This part joins the two covers of a model helicopter servo and sheds its motor's heat, 2.3 W in steady work, outdoors at up to 60 °C and in a frame opening of 40.5 x 20.5 mm; 20,000 are needed a year. From the centre of the servo's underside, with z up and y toward the lead, the 20 x 40 mm covers meet it at z = 2.5 and 24.5, and four 2 mm screws pass at x = ±7.65, y = ±17.65. Four lips on the lower cover, 0.7 mm high, locate it against the case's slanting inner corners, with 0.1 mm of play. It houses a motor 17 mm across at y = -8.95 from z = 3.2 to 21.2, a gear deck with an eight-sided 17.54 x 37.54 mm rim resting at z = 21.2, a bearing housing 13 mm wide hanging from that deck between y = 1.4 and 18.1 with the position sensor screwed under it, a 17 x 33 mm circuit board with its top at z = 3 and bare edges outside a 15.4 mm width, and a 5.6 x 5.4 mm rubber cable neck, to be squeezed 0.2 mm a side, in the +y end at z = 3.3.

Heat settles the material: aluminium 6061-T6, anodised. The motor bore, sensor room and screw channels all run straight through, so the form is an extruded section, sawn off, then milled to 22 mm and at its seats and grooves.

- The motor bore is extruded at 16.4 and cut to 17.2. That leaves a 0.1 mm gap for a heat-conducting filler and a 1.4 mm wall each side, or 1 mm at the grooves.
- The screw channels are open to the rooms beside them, so the extrusion die needs no slender closed cores.
- The deck's seat is milled 3.3 mm deep, 17.6 x 37.6, with a 45° lead-in.
- At the bottom, a step at z = 3 takes the board's bare edges, and a deeper pocket, up to z = 3.4, clears its copper and takes the lower cover's lips.
- A 5.2 mm wide notch squeezes the cable neck.
- Seven grooves, 1 wide and 0.4 deep, add about a quarter to the outer surface. The wall falls to 0.75 mm where they pass the screw channels.

CAD program (build123d, mm):

```python
"""Middle case."""

import math
from collections import namedtuple
from build123d import *

WIDTH = 20
LENGTH = 40
BASE_Z, SEAM_Z = 2.5, 24.5  # lower and upper joint of the middle case
ROOT_R = 0.3  # corners of the two ribs in the sensor room
Teeth = namedtuple("Teeth", "module count shift thinned")
MOTOR_PINION, WHEEL_1 = Teeth(0.3, 10, 0.4, 0.01), Teeth(0.3, 43, -0.4, 0.05)
PINION_3, WHEEL_4 = Teeth(0.5, 10, 0.4, 0.01), Teeth(0.5, 33, -0.4, 0.01)


def centres(a, b):
    return a.module * (a.count + b.count) / 2


OUT_Y = 9.75
CENTRE_Y = OUT_Y - centres(PINION_3, WHEEL_4)
MOTOR_Y = CENTRE_Y - centres(MOTOR_PINION, WHEEL_1)
GEAR_EDGE = 0.15
DECK_Z = 21.2
REBATE_W, REBATE_L, REBATE_CUT, REBATE_R = 17.6, 37.6, 4.9, 1.8  # eight-sided seat of the deck
REBATE_EDGE = 0.2
CASE_CHAMFER, CASE_WALL = 1.2, 1.5
GROOVES, GROOVE_Z, GROOVE_PITCH, GROOVE_W, GROOVE_DEPTH = 7, 7.7, 2.3, 1, 0.4
CAVITY_Y, CAVITY_R = 0.9, 1  # sensor room, from the web to the end wall
MOTOR_BORE, MOTOR_CORE, BORE_EDGE = 17.2, 16.4, 0.15  # as bored, as extruded, and its lead-in
BOARD_ROOM_W, BOARD_ROOM_Z = 15.4, 3.4  # over the board's copper; its bare edges bear on the lands beside it
LAND_Y, LAND_L = 11, 2  # two ribs in the sensor room end in such lands
SCREW_W, SCREW_L, SCREW_CLEAR, CHANNEL_SLOT = 15.3, 35.3, 2.4, 1.7
BASE_FLOOR = 0.8
BOARD_T = 0.8
BOARD_Z = 2.2
BOARD_TOP = BOARD_Z + BOARD_T
NECK_W = 5.2
NECK_H = 5
LEAD_Z = BASE_FLOOR + NECK_H / 2  # so low that the servo tilts into a frame's 40.5 x 20.5 opening


def level(z):
    return Plane.XY.offset(z)


def screw_places():
    return [(sx * SCREW_W / 2, sy * SCREW_L / 2) for sx in (-1, 1) for sy in (-1, 1)]


def octagon(width, length, cut, radius=0):
    """A rectangle with its corners cut off at 45 degrees."""
    with BuildSketch(mode=Mode.PRIVATE) as outline:
        Rectangle(width, length)
        chamfer(outline.vertices(), cut)
        if radius:
            fillet(outline.vertices(), radius)
    return outline.sketch


def rebate_cut(width):
    """The corners of a narrower seat lie on the same diagonals."""
    return REBATE_CUT - (REBATE_W - width) / 2


def rebate(inset=0, width=REBATE_W):
    """The deck's seat, or an outline parallel to it."""
    return octagon(width - 2 * inset, REBATE_L - 2 * inset, rebate_cut(width) - inset * (2 - math.sqrt(2)), REBATE_R - inset)


def turned(points):
    """The solid that a list of (radius, z) makes about the z axis."""
    with BuildPart(mode=Mode.PRIVATE) as solid:
        with BuildSketch(Plane.XZ):
            Polygon(*points, align=None)
        revolve(axis=Axis.Z)
    return solid.part


def bore(diameter, height, from_top, edge=GEAR_EDGE):
    """A through bore with a lead-in at the end where its partner enters."""
    r, (mouth, far, way) = diameter / 2, (height, 0, -1) if from_top else (0, height, 1)
    return turned([(0, mouth), (r + edge, mouth), (r, mouth + way * edge), (r, far), (0, far)])


def case_voids():
    """The hollows of the extruded section: motor bore, sensor room and four open screw channels."""
    inner_w, inner_l = WIDTH - 2 * CASE_WALL, LENGTH - 2 * CASE_WALL
    with BuildSketch(mode=Mode.PRIVATE) as voids:
        add(octagon(inner_w, inner_l, REBATE_CUT))
        with Locations((0, CAVITY_Y)):
            Rectangle(WIDTH, LENGTH, align=(Align.CENTER, Align.MAX), mode=Mode.SUBTRACT)
        fillet(voids.vertices(), CAVITY_R)
        with Locations((0, LAND_Y)), GridLocations(WIDTH, 0, 2, 1):
            RectangleRounded(WIDTH - BOARD_ROOM_W, LAND_L, ROOT_R, mode=Mode.SUBTRACT)
        with Locations((0, MOTOR_Y)):
            Circle(MOTOR_CORE / 2)
        for x, y in screw_places():
            with Locations(Location((x, y), math.degrees(math.atan2(-math.copysign(1, y), -math.copysign(1, x))))):
                Circle(SCREW_CLEAR / 2)
                Rectangle(4, CHANNEL_SLOT, align=(Align.MIN, Align.CENTER))
    return voids.sketch


def groove_levels():
    return [GROOVE_Z - GROOVE_W / 2 + k * GROOVE_PITCH for k in range(GROOVES)]


with BuildPart() as case:
    with BuildSketch(level(BASE_Z)):
        add(octagon(WIDTH, LENGTH, CASE_CHAMFER))
        add(case_voids(), mode=Mode.SUBTRACT)
    extrude(amount=SEAM_Z - BASE_Z)
    with BuildSketch(*[level(z) for z in groove_levels()]):
        Rectangle(WIDTH + 2, LENGTH + 2)
        add(octagon(WIDTH - 2 * GROOVE_DEPTH, LENGTH - 2 * GROOVE_DEPTH, CASE_CHAMFER - GROOVE_DEPTH * (2 - math.sqrt(2))), mode=Mode.SUBTRACT)
    extrude(amount=GROOVE_W, mode=Mode.SUBTRACT)
    # seats of the deck and the motor
    with BuildSketch(level(DECK_Z)):
        add(rebate())
    extrude(amount=SEAM_Z - DECK_Z, mode=Mode.SUBTRACT)
    with BuildSketch(level(SEAM_Z)):
        add(rebate(-REBATE_EDGE))
    extrude(amount=-REBATE_EDGE, taper=45, mode=Mode.SUBTRACT)
    with Locations((0, MOTOR_Y, BASE_Z)):
        add(bore(MOTOR_BORE, DECK_Z - BASE_Z, True, BORE_EDGE), mode=Mode.SUBTRACT)
    # seat of the board, and room for its copper and the bottom cover's lips; notch for the grommet
    for width, top in ((REBATE_W, BOARD_TOP), (BOARD_ROOM_W, BOARD_ROOM_Z)):
        with BuildSketch(level(BASE_Z)):
            add(rebate(0, width))
        extrude(amount=top - BASE_Z, mode=Mode.SUBTRACT)
    with Locations((0, LENGTH / 2, LEAD_Z)):
        Box(NECK_W, 4 * CASE_WALL, NECK_H, mode=Mode.SUBTRACT)

result = case.part
```
